- Closes the front of a DIN rail relay socket's housing: 250 V AC inside, IP20, UL 94 V-0, −40 to 60 °C.
- Millimetres: x from rail centre, y from rail back, z forward from mid-plane. Housing ribs end at z 6.2; its middle wall fills z ±0.6. Room ends at z 7.
- Completes the outer half of five wire funnels, 4.9 wide to 8.4 deep, throat 2.8. Axes at z 3.75 run 45° down and inward from x/y −25.3/59.8, −32.4/39.3, −39.5/18.8, 33.7/59.8, 40.8/39.3.
- Guides the pushers beside them (outer faces z 5.55).
- Leaves four 1 mm bridge slots open, rising 15° outward from −14.8/43.5, −21.9/23, 23.2/43.5, 30.3/23.
- Guides a 12.7 wide relay, x −11.2 to 18.2, above y 70.2.
- Supports the lever pin's free end: Ø2.2 at −15.2/77, to z 5.15, 41 N. Lever face: z 1.5.
- Locates a 0.4 coil clip: back x 15.95, bottom y 61.
- Insulates between relay pins at x −9.3, −4.3, 0.7 across the front-loaded lever's room.
- 300,000 yearly.

Most of this part completes guides that the housing leaves open to the front. It is a 0.8 mm plate, injection moulded in PA6 V0 and pulled along z; small slides free the three barbs.

- The funnel halves end at z 3.75, on the wires' axes, so they need no undercut.
- Pads stand 0.1 mm off the pushers. Lips at the bay's ends lie at z 6.5, 0.15 mm from the relay.
- A boss grips the last 3.5 mm of the lever pin, which is then held at both ends. It stops 0.15 mm from the lever.
- Two 0.9 mm fins part the relay pins. Housing ribs there would block the lever's way in.
- A slotted cradle holds the coil clip.
- Twelve pegs, 1.6 mm over their crush ribs, press into 1.4 mm holes. Three arms hook behind the middle wall. Each bends 0.4 mm over 6.95 mm: 1.5 × 0.9 × 0.4 / 6.95² = 1.1% strain.

The model, in CadQuery:

```python
"""Front cover."""

import math
import cadquery as cq

HALF = 7  # half the width
COVER_T = 0.8
SEAT = HALF - COVER_T
WALL, RIB, DRAFT = 1.0, 0.9, 0.5
WEB = 0.6  # half the middle wall that parts the two poles
RIM, SEAM = 0.7, 0.15  # the housing's edge round the covers, along the foot
PLAY = 0.1
RAIL_W = 35
RAIL_H = 7.5
RECESS = RAIL_W / 2 + 0.1  # DIN foot: 35.2 wide
SOLE = 3.6
FOOT = [(-37.6, 8.5), (-39.2, 7.2), (-39.2, 5.4), (-33.5, SOLE), (-RECESS, SOLE), (-RECESS, RAIL_H), (15.5, RAIL_H), (14.2, 14.2), (20.7, 14.2),
        (20.7, 4), (34, 4), (34, 14.4), (36.7, 14.4), (40.5, 15.1), (40.5, 23.5)]
RIM_ZONE = [(-41, 0), (42, 0), (42, 25), (39.6, 25), (39.6, 17), (-25, 17), (-25, 8.2), (-41, 8.2)]
FOOT_R = 1.6
BAY_X0, BAY_X1, BAY_W, FLOOR, CHEEK = -11.2, 18.2, 13, 70.2, 0.8
ROW = 3.75
PIN_PITCH = 5
PIN_NO = -9.3
PIN_COM, PIN_NC = PIN_NO + PIN_PITCH, PIN_NO + 2 * PIN_PITCH
PIN_COIL = PIN_NC + 15
LEVER_TOP, LAMP_TOP = 85.6, 85.4
TOWERS = [(28.4, 73), (28.4, 83.2), (BAY_X1, LAMP_TOP), (BAY_X1, FLOOR), (BAY_X0, FLOOR), (BAY_X0, LEVER_TOP), (-14.5, 84.9), (-18.4, 83.4), (-20.2, 83), (-20.2, 72.5)]
TIER_MID, TIER_REACH, TIER_TOP, TIER_STEP, TIER_PITCH = 4.2, 29.2, 63.5, 7.1, 20.5
COM, NO, NC, A2, A1 = TIERS = [
    cq.Location((TIER_MID + side * (TIER_REACH + k * TIER_STEP), TIER_TOP - k * TIER_PITCH, 0), (0, 1, 0), 90 + 90 * side)
    for side, k in ((-1, 0), (-1, 1), (-1, 2), (1, 0), (1, 1))]
BRIDGED = [COM, NO, A2, A1]
TIER_EDGE = [(6.4, 1.2), (0, 0), (0, -6), (1.8, -15)]
DIMPLES = [[(1.6, -0.9), (6.2, -6.6), (2.8, -9.7), (2, -9.1), (1.3, -4.9)],
           [(6.6, 0), (12.8, -6.1), (12.1, -7.4), (10.4, -6.7), (8.6, -7.7), (5.9, -4.2), (5.9, -0.3)]]
DIMPLE_DEPTH = 0.2
SLOT = cq.Location((10.2, -20, 0), (0, 0, 1), -15)
MOUTH = [(-7.6, 1.3), (1.4, 1.3), (1.4, -2)]
SLIT_L, SLIT_W = 4.8, 1
LEAF_WINDOW = [(-5.9, 0.9), (-0.2, 0.9), (-0.2, 2.7), (-7.6, 2.7), (-5.9, 1.6)]
MARK_AT, MARK_L, MARK_W = (-7.5, 2.4), 3.4, 0.5  # blind groove above the mouth
TONGUE_T, TONGUE_Z = 0.7, 4.2
SLOT_TONGUE = [(-9, -3.65), (-7, -4.3), (3.4, -4.3), (3.4, 2.75), (-2.5, 2.75), (-2.5, 0), (-9, 0)]
FOOT_TONGUE = (-32.5, 3, -22, 5.1)
CLAMP = cq.Location((0, -3.4, 0), (0, 0, 1), -45)
WIRE_Y = -0.4
FUNNEL = [(-3, 0), (-3, 2.5), (8.4, 2.45), (9.4, 1.4), (10, 1.4), (10, 0)]  # DIN 46228-4 ferrule, collar 4.7; wires stripped 8 to 10
PROBE, NOTCH = (1.2, -4.1, 8.2), (1.2, 6.7, 1.6)  # test opening, and notch at the pusher: diameter, Y, depth
NOSE = [(7.5, -5.6), (7.5, -3.45), (9.75, -3.45), (9.75, 1.45), (8.65, 2.65), (1.15, 2.65), (1.15, 3.05), (0, 3.05), (2.5, 6.75), (4.5, 6.75), (4.5, 4.45), (6.2, 4.45),
        (5.25, 5.6), (5.25, 8.25), (7.45, 9.55), (8.6, 9.55), (13, 5.5), (13.6, 6.15), (8.55, 10.85), (4.5, 10.1), (0, 7.5), (-4, 2)]  # funnel, pusher's stops and spring's pocket
CAPS = [(-4, -5.1, 10, 3.1), (0, 6.7, 2.2, 7.5)]  # the covers carry the outer half of each funnel and notch
CLAMP_BOSS = (12.3, -3.7)  # inside the bridge leaf's bend
PUSHER_W = 3.6
PUSHER_PAD = [(-2.2, 2.5), (0.6, 6.7), (4.3, 6.7), (4.3, 2.5)]
LEG_W = 3.2
POCKET = [(9.4, -1.35), (16.8, -1.35), (17.4, -0.75), (17.4, 1.2), (9.4, 1.2)]  # housing and cover wall the wire in on both sides of the spring's leg
CLIP_T, CLIP_R = 0.4, 0.8  # pin leaves and coil contacts
COIL_KNEE = 61
COIL_PATH = [(-1, 69), (0, 67.8), (-3.4, 63.5), (-3.4, COIL_KNEE), (0.25, COIL_KNEE), (0.25, 68.1), (1, 69)]  # a clip for a pin of 0.5
CRADLE = (-2.3, 59.7, 1.55, 62.8)
CRADLE_Z = 2.5
SHELF = 59.4
BARRIER = 7.2
RIB_A, RIB_B, UNDER_FLOOR = PIN_COM - PIN_PITCH / 2, PIN_COM + PIN_PITCH / 2, FLOOR - WALL / 2
RIBS = [[(RIB_A, UNDER_FLOOR), (RIB_A, SHELF)], [(RIB_B, UNDER_FLOOR), (RIB_B, 23)], [(RIB_B, 33), (-20.5, 20.5)], [(-9, 28.3), (-9, 37.5)],
        [(-8.5, 48.7), (4, 48.7)], [(-11.5, SHELF), (BARRIER, SHELF)], [(-11.7, UNDER_FLOOR), (-11.7, 61)], [(4, UNDER_FLOOR), (4, SHELF)],
        [(BARRIER, UNDER_FLOOR), (BARRIER, RAIL_H + WALL / 2)]]
PEGS = [(-15, 37.3), (-21, 9.5), (14, 24), (6.3, 44), (2, 9.4), (27.5, 6), (38.6, 19)]
FRONT_BARBS = [cq.Location((-9.3, 44, 0), (0, 0, 1), 180), cq.Location((22, 26, 0), (0, 0, 1), 180), cq.Location((20.7, 79, 0))]  # hook behind the middle wall
BARB_W, BARB_T, BARB_L, BARB, CATCH = 2, 0.9, 1.2, 0.4, -WEB - 0.15
BOSS_D, PEG_D, PEG_L = 2.7, 1.4, 3.5
GRIP, RIBBED = 0.04, 0.2  # oversize of a peg, and over its six crush ribs
PIVOT = (-15.2, 77)
PIVOT_D = 2.2
LEVER_T = 3
LEVER_SIDE = LEVER_T / 2 + 0.15
FIN = (65.6, 69.15)
TOWER_CAP = [(-12.3, 85.2), (-14.5, 84.8), (-18.5, 83.3), (-18.5, 82.2), (-14.3, 83.8), (-12.3, 84.2)]
LAMP_SEAT = 83.7
GUIDE_GRIP = 2


def at(frame, points):
    """Points of a tier, clamp or slot in the side view."""
    return [(frame * cq.Location((x, y, 0))).toTuple()[0][:2] for x, y in points]


def box(x0, y0, x1, y1):
    return [(x0, y0), (x1, y0), (x1, y1), (x0, y1)]


def band(start, end, width):
    """The section of a rib, along its middle line."""
    (x0, y0), (x1, y1) = start, end
    k = width / 2 / math.dist(start, end)
    dx, dy = k * (y0 - y1), k * (x1 - x0)
    return [(x0 + dx, y0 + dy), (x1 + dx, y1 + dy), (x1 - dx, y1 - dy), (x0 - dx, y0 - dy)]


def prism(z0, z1, *polygons):
    """Polygons of the side view, extruded from z0 to z1."""
    blocks = [cq.Workplane("XY", origin=(0, 0, z0)).polyline(points).close().extrude(z1 - z0).val() for points in polygons]
    return cq.Workplane("XY").newObject(blocks).combine()


def placed(body, frames):
    """Copies of a body, one in each frame."""
    return cq.Workplane("XY").newObject([body.val().moved(frame) for frame in frames])


COVER_PEGS = PEGS + [p for tier in TIERS for p in at(tier * CLAMP, [CLAMP_BOSS])]


def outline(z0, z1, inset=0):
    """The side view that the covers close."""
    left, right = [[p for tier in tiers for p in at(tier, TIER_EDGE) + at(tier * SLOT, MOUTH)] for tiers in ((COM, NO), (A2, A1))]
    side = cq.Workplane("XY", origin=(0, 0, z0)).polyline([*left, *at(NC, TIER_EDGE[:3]), *FOOT, *right[::-1], *TOWERS]).close()
    if inset:
        side = side.offset2D(-inset)
    return (
        side.extrude(z1 - z0)
        .edges("|Z")
        .edges(cq.selectors.BoxSelector((0, 0, 0), (42, 6, HALF + 1)))
        .fillet(FOOT_R - inset)
    )


def rooms(z0, z1):
    """The hollows of one side, between rim, ribs, bosses and the clamps' guides."""
    return (
        outline(z0, z1, WALL)
        .union(prism(z0, z1, *[at(tier * SLOT, LEAF_WINDOW) for tier in BRIDGED]))
        .cut(prism(z0, z1, *[at(tier * CLAMP, NOSE) for tier in TIERS]))
        .cut(prism(z0, z1, *[band(start, end, RIB) for start, end in RIBS]))
        .cut(cq.Workplane("XY", origin=(0, 0, z0)).pushPoints(COVER_PEGS).circle(BOSS_D / 2).extrude(z1 - z0))
        .cut(prism(z0, z1, box(BAY_X1, LAMP_SEAT - GUIDE_GRIP, TOWERS[0][0], LAMP_TOP)))
    )


def caps():
    blocks = prism(ROW, SEAT, *[at(tier * CLAMP, box(*cap)) for tier in TIERS for cap in CAPS])
    return blocks.intersect(outline(ROW, SEAT)).cut(rooms(ROW, SEAT))


def tongues():
    blocks = prism(TONGUE_Z, SEAT, at(COM * SLOT, SLOT_TONGUE), at(NO * SLOT, SLOT_TONGUE), box(*FOOT_TONGUE))
    return blocks.intersect(outline(TONGUE_Z, SEAT, RIM + SEAM)).cut(outline(TONGUE_Z, SEAT, RIM + SEAM + TONGUE_T))


def funnels():
    """Wire funnels, test openings and notches of the front pole."""
    bores = cq.Workplane("XY", origin=(0, WIRE_Y, 0)).polyline(FUNNEL).close().revolve(360, (0, 0, 0), (1, 0, 0))
    for d, y, depth in (PROBE, NOTCH):
        bores = bores.union(cq.Workplane("YZ", origin=(0, y, 0)).circle(d / 2).extrude(depth))
    return placed(bores, [cq.Location((0, 0, ROW)) * tier * CLAMP for tier in TIERS])


def peg():
    """Stands on a cover, with six crush ribs."""
    foot = cq.Workplane("XY", origin=(0, 0, SEAT - PEG_L))
    return (
        foot.circle((PEG_D + GRIP) / 2).extrude(PEG_L)
        .union(cq.Workplane("XY", origin=(0, 0, SEAT - PEG_L)).polygon(6, PEG_D + RIBBED).extrude(PEG_L))
        .faces("<Z").edges().chamfer(0.25)
    )


def barbed_arm():
    """Stands on a cover and snaps behind the middle wall."""
    hook = (
        cq.Workplane("YZ")
        .polyline([(-BARB, CATCH), (BARB, CATCH), (BARB, CATCH - 0.3), (-PLAY, CATCH - BARB_L), (-BARB, CATCH - BARB_L)])
        .close()
        .extrude(BARB_W / 2 - PLAY, both=True)
    )
    return (
        cq.Workplane("XY", origin=(0, -BARB_T / 2, SEAT))
        .rect(BARB_W, BARB_T)
        .extrude(CATCH - BARB_L - SEAT, taper=DRAFT)
        .union(hook)
    )


def cradle():
    """Stands on a cover and holds a coil contact by its knee and back."""
    (x0, _), _, (x1, knee), (_, top) = COIL_PATH[2:-1]
    gap, bend = CLIP_T / 2 + PLAY, CLIP_R + CLIP_T / 2
    groove = (
        cq.Workplane("XY", origin=(PIN_COIL, 0, CRADLE_Z))
        .moveTo(x0, knee - gap)
        .lineTo(x1 - bend, knee - gap)
        .tangentArcPoint((x1 + gap, knee + bend), relative=False)
        .lineTo(x1 + gap, top)
        .lineTo(x1 - gap, top)
        .lineTo(x1 - gap, knee + bend)
        .tangentArcPoint((x1 - bend, knee + gap), relative=False)
        .lineTo(x0, knee + gap)
        .close()
        .extrude(SEAT - CRADLE_Z)
    )
    return (
        cq.Workplane("XY", origin=(PIN_COIL, 0, CRADLE_Z))
        .polyline(box(*CRADLE)).close()
        .extrude(SEAT - CRADLE_Z)
        .cut(groove)
        .faces("<Z").edges().chamfer(0.25)
    )


def make_cover():
    cover = outline(SEAT, HALF).cut(prism(SEAT, HALF, RIM_ZONE)).union(outline(SEAT, HALF, RIM + SEAM))
    # Cheeks guide the relay; a lip closes the top of each bridge slit
    cover = cover.union(prism(
        SEAT, HALF,
        box(BAY_X0 - PLAY, FLOOR - PLAY, BAY_X0 + CHEEK, LEVER_TOP),
        box(BAY_X1 - CHEEK, FLOOR - PLAY, BAY_X1 + PLAY, LAMP_TOP),
        *[at(tier * SLOT, box(-SLIT_L, SLIT_W / 2, -SEAM, 2)) for tier in BRIDGED],
    ))
    cover = cover.cut(prism(SEAT, BAY_W / 2, box(BAY_X0, FLOOR, BAY_X1, LEVER_TOP + WALL)))

    dimples = prism(HALF - DIMPLE_DEPTH, HALF, *[at(tier, dimple) for tier in BRIDGED for dimple in DIMPLES]).edges("|Z").fillet(0.3)
    mark = cq.Workplane("XY").slot2D(MARK_L, MARK_W).extrude(DIMPLE_DEPTH, both=True)
    marks = placed(mark, [cq.Location((0, 0, HALF)) * tier * SLOT * cq.Location((*MARK_AT, 0)) for tier in BRIDGED])
    cover = cover.cut(dimples).cut(marks)

    # Caps close the funnels, pads the pushers' guides and the wires' pockets, tongues the seam
    cover = cover.union(caps()).cut(funnels())
    for pad, width in ((PUSHER_PAD, PUSHER_W), (POCKET, LEG_W)):
        cover = cover.union(prism(ROW + width / 2 + PLAY, SEAT, *[at(tier * CLAMP, pad) for tier in TIERS]))
    cover = cover.union(tongues())

    cover = cover.union(placed(peg(), [cq.Location((x, y, 0)) for x, y in COVER_PEGS]))
    cover = cover.union(placed(barbed_arm(), FRONT_BARBS))
    cover = cover.union(cradle())

    cover = cover.union(prism(LEVER_SIDE + PLAY, SEAT, *[box(x - RIB / 2, FIN[0], x + RIB / 2, FIN[1]) for x in (RIB_A, RIB_B)]))
    tower_cap = cq.Workplane("XY", origin=(0, 0, SEAT)).polyline(TOWER_CAP).close().extrude(LEVER_SIDE - SEAT, taper=DRAFT)
    pivot = cq.Workplane("XY", origin=(*PIVOT, SEAT)).circle(PIVOT_D / 2 + COVER_T).extrude(LEVER_SIDE - SEAT, taper=DRAFT)
    depth = PEG_L + 3 * PLAY
    socket = (
        cq.Workplane("XY", origin=(*PIVOT, LEVER_SIDE)).circle((PIVOT_D - GRIP) / 2).extrude(depth)
        .intersect(
            cq.Workplane("XY", origin=(*PIVOT, LEVER_SIDE))
            .polygon(6, (PIVOT_D - RIBBED) / math.cos(math.pi / 6))
            .extrude(depth)
        )
    )
    return cover.union(tower_cap).union(pivot).cut(socket)


result = make_cover()
```
